- Job: the soft lining between a copper water pipe and its steel clamp. It keeps the metals apart and stops the pipe slipping or rattling.
- Datum: the pipe's axis. The pipe is 54.0 mm outside.
- Behind it is a steel rail, 41.3 mm high along the pipe. It is an open channel: two rounded lips, their crests 31.3 mm apart along the pipe, stand 32 mm from the axis.
- Round it go two steel straps, 32 mm wide along the pipe. Closed, they follow a 29.7 mm inside radius round the front and run straight back to the rail, 59.4 mm apart.
- At the front the straps bend outward into ears, leaving the circle 5.3 mm either side of the centre line.
- It goes on from the side, over pipework that is already soldered together.
- Pipe up to 80 C, damp plant room.
- 2,400 a year.

The lining has to grip, open sideways and stand heat, so it is EPDM rubber, pressed and cured in a two-part mould. One section runs its whole length, which keeps the mould simple.

The bore is 53.4 mm, slightly under the pipe. The wall is 3.3 mm free and is squeezed to 2.7 mm between pipe and strap, about 18%. The back is a flat foot that rests on both of the rail's lips at 32 mm, so the pipe can't rock.

An 11 mm slit at the front lets it spread over the pipe. It also ends the rubber just before the straps turn away, so none is pinched between the ears.

At 38 mm long it stands 3 mm past the strap on each side. That keeps the steel edges off the copper and still fits within the rail's height.

CAD program (CadQuery, mm):

```python
"""Large cushion."""

import cadquery as cq

tube = 54
CUSHION_WALL, CUSHION_FOOT, CUSHION_LENGTH, CUSHION_SLIT, SQUEEZE = 3, 5, 38, 11, 0.3

r = tube / 2 + CUSHION_WALL
foot = tube / 2 + CUSHION_FOOT

cushion = (
    cq.Workplane("XY")
    .moveTo(-r, 0)
    .threePointArc((0, -r), (r, 0))
    .lineTo(r, foot)
    .lineTo(-r, foot)
    .close()
    .moveTo(0, 0)
    .circle(tube / 2 - SQUEEZE)
    .extrude(CUSHION_LENGTH / 2, both=True)
)
slit = (
    cq.Workplane("XY")
    .center(0, -r / 2)
    .rect(CUSHION_SLIT, r)
    .extrude(CUSHION_LENGTH / 2, both=True)
)

result = cushion.cut(slit)
```
